Each finger actuator is a silicone body with a cleaning bore at its tip. Once the channel has been blown clear, the bore must be shut for good. Heights are from the body's underside.

- The bore is 5.2 mm in diameter and 7.5 mm long, centred at 8.5 mm. It opens into the last chamber.
- Soft side flanks stand 20.4 mm apart, reach up to 17.7 mm and run 2 mm past the body's end face.
- A tape 0.3 mm thick is tucked in along the bottom, below the closure.
- Gas pushes outward at 1.4 bar, and at 2.1 bar in the proof test.
- The tip slides over a fingertip and is touched, so it has to be soft.
- We need 50 a year.

Casting the plug in silicone makes it soft and lets it bond to the body with fresh silicone. The shape stands on its spigot in a one-piece cavity under a flat lid.

The spigot is 5 mm in diameter, which leaves 0.1 mm all round for the bond, and 5 mm long, so it stops 2.5 mm short of the chamber. At 2.1 bar the gas pushes with 0.21 x 21.2 = 4.5 N. The 71 mm² round the spigot then carries 0.06 N/mm², before the head's own bond is counted.

The head is a 2 mm plate, 20.4 mm wide, that fills the end between the flanks and acts as a shoulder. It starts 0.3 mm up, which leaves room for the tape. Its upper corners are rounded to 0.8 mm, and a 0.5 mm chamfer leads the spigot in.

The model, in OpenSCAD:

```openscad
// End plug. Y is the height from the body's underside; Z points outward from the body's end face.

$fn = 96;

LEAD_IN = 0.5;
STRIP_W = 22;
BAR_H = 20;
STRIP_T = 2.3;  // the floor under the body
FLANK_T = 0.8;  // each soft side flank
BAR_W = STRIP_W - 2 * FLANK_T;
TAPE_T = 0.3;
TAPE_R = 0.5;
BODY_H = BAR_H - STRIP_T - TAPE_T;
INLET_Y = 8.5;
PLUG_HEAD = 2;  // head
PLUG_D = 5;     // the spigot that shuts the cleaning bore
PLUG_L = 5;
eps = 0.01;

// Body outline, rounded at the two top corners
module section() {
    r = TAPE_R + TAPE_T;
    translate([0, TAPE_T])
        hull() {
            translate([-BAR_W / 2, 0])
                square([BAR_W, BODY_H - r]);
            for (x = [-1, 1])
                translate([x * (BAR_W / 2 - r), BODY_H - r])
                    circle(r);
        }
}

// Spigot with a chamfered tip, sunk into the head by eps
module spigot() {
    r = PLUG_D / 2;
    rotate_extrude()
        polygon([
            [0, -PLUG_L],
            [r - LEAD_IN, -PLUG_L],
            [r, -PLUG_L + LEAD_IN],
            [r, eps],
            [0, eps]
        ]);
}

union() {
    linear_extrude(PLUG_HEAD)
        section();
    translate([0, INLET_Y, 0])
        spigot();
}
```
